The upper arm of our robot is a 90 × 3 mm aluminium tube between two joints. You're designing the piece that connects the tube to a joint; one goes at each end, so 20 a year.

Heights are from the joint's mating face. The joint has a socket of 92 mm bore, 14 mm deep, in a neck 116 mm across. Eight M4 countersunk screws come in radially 6.5 mm below the face. A radial slot, midway between two of these screws, takes a 6 mm dowel at 53.2 mm radius and sets the angle. The tube starts 32 mm above the face, and four radial M4 countersunk screws pass through it at 46 mm, with the slot midway between two of them as well. Power and signal wires run through the middle.

The joint's peak is 157 Nm, which may come as bending or twist. It gets painted and works in humid air.

Everything it meets is round, so it is turned from thick-walled 6061 tube, which also leaves the way for the wires open.

The plug is 91.93 mm across and 13 mm long, a close fit in the socket that alone centres the arm. Its 7 mm wall holds the eight M4 threads. The dowel is pressed 7 mm into the shoulder. If it took all the twist by itself it would see 157 / 0.0532 = 2,950 N, or about 104 N/mm² of shear, and the screws share that.

From the shoulder, 117 mm at its widest, the outside flares down to the tube's 90 mm in a smooth curve. Beyond that a lap of 83.8 mm runs 28 mm into the tube, with 0.1 mm a side for adhesive. Twist of 157 Nm loads that bond to only 0.5 N/mm². Four M4 threads in the lap back it up and hold the parts while it cures.

Only the outside between shoulder and tube is painted. Plug, shoulder, lap, threads and dowel hole are masked, because the plug has just 0.035 mm a side to spare and the adhesive needs bare metal.

The part in OpenSCAD (millimetres):

```openscad
// Upper arm end.

$fn = 192;

UPPER_TUBE = 90;
UPPER_FLARE = 32;
LINK_WALL = 3;
LINK_LAP = 28;
LINK_SCREWS = 4;
BAND_STEP = 0.5;  // the band between a link's flare and the neck lies this much lower

// Large joint
ring = 8;  // the bright ring between two housings
ring_od = 117;
spigot = 92;  // plug of flanges and links
spigot_len = 13;
cup = 78;
radial_m = 4;
radial_n = 8;
dowel = 6;  // diameter and pressed length of the one dowel that clocks a plug
pressed = 7;
dowel_angle = 45;
skirt = 100;
dowel_r = (skirt + dowel) / 2 + 0.2;  // its hole just clears the seal's track

PLUG_PLAY = 0.035;
eps = 0.01;

tube = UPPER_TUBE;
flare = UPPER_FLARE;


function xy(p) = [p[0], p[1]];
function unit(v) = v / norm(v);

function arc(centre, r, from, to, steps = 16) =
    [for (i = [0:steps]) let (a = from + (to - from) * i / steps) centre + r * [cos(a), sin(a)]];

function corner(before, here, after) =
    let (
        p = xy(here),
        size = len(here) > 2 ? here[2] : 0,
        u = unit(xy(before) - p),
        v = unit(xy(after) - p)
    )
    size == 0 ? [p] :
    size < 0 ? [p - u * size, p - v * size] :
    let (
        half = acos(u * v) / 2,
        inward = unit(u + v),
        middle = atan2(-inward[1], -inward[0]),
        sweep = sign(cross(-u, v)) * (90 - half)
    )
    arc(p + inward * size / sin(half), size, middle - sweep, middle + sweep);

// A closed outline. A third number rounds that corner, or chamfers it if negative.
function outline(points) =
    let (n = len(points))
    [for (i = [0:n - 1]) each corner(points[(i + n - 1) % n], points[i], points[(i + 1) % n])];

// Holes given as if from above at z = radius, laid round the z axis at a height.
module radial(z, count, start = 0) {
    for (k = [0:count - 1])
        rotate([0, 0, start + 360 * k / count])
            translate([0, 0, z])
                rotate([0, 90, 0])
                    children();
}

// At the joint's peak torque the dowel alone would bear about 104 N/mm2 of shear.
module plug_dowel() {
    rotate([0, 0, -dowel_angle])
        translate([dowel_r, 0, -eps])
            cylinder(d = dowel - 0.03, h = pressed + eps);
}

// Threads of a plug that points to -z from its shoulder.
module plug_threads() {
    wall = (spigot - cup) / 2 + 0.3;
    radial(-spigot_len / 2, radial_n, 180 / radial_n)
        translate([0, 0, spigot / 2 - wall])
            cylinder(d = radial_m, h = wall);
}

// Screws of a bonded lap: countersunk in the tube, tapped in the end piece.
module lap_screws() {
    thread = 5.3;
    radial(flare + LINK_LAP / 2, LINK_SCREWS)
        translate([0, 0, tube / 2 - LINK_WALL - thread])
            cylinder(d = 4, h = thread);
}

// The plug points to -z; the flare runs out into the tube at z = flare.
module link_end_profile() {
    plug = spigot / 2 - PLUG_PLAY;
    lap = tube / 2 - LINK_WALL - 0.1;
    r = ring_od / 2;
    end = flare + LINK_LAP;
    inner = tube / 2 - LINK_WALL - 5;
    band = ring - 1;
    polygon(outline([
        [cup / 2, -spigot_len, -0.5],
        [plug, -spigot_len, -0.8],
        [plug, 0],
        [r - BAND_STEP, 0, -0.4],
        [r - BAND_STEP, band],
        [r, band],
        [r, 0.45 * flare, 0.45 * flare],
        [tube / 2, 0.85 * flare, 0.33 * flare],
        [tube / 2, flare],
        [lap, flare],
        [lap, end, -0.8],
        [inner, end],
        [inner, 6],
        [cup / 2, 3]
    ]));
}

difference() {
    rotate_extrude() link_end_profile();
    plug_threads();
    plug_dowel();
    lap_screws();
}
```
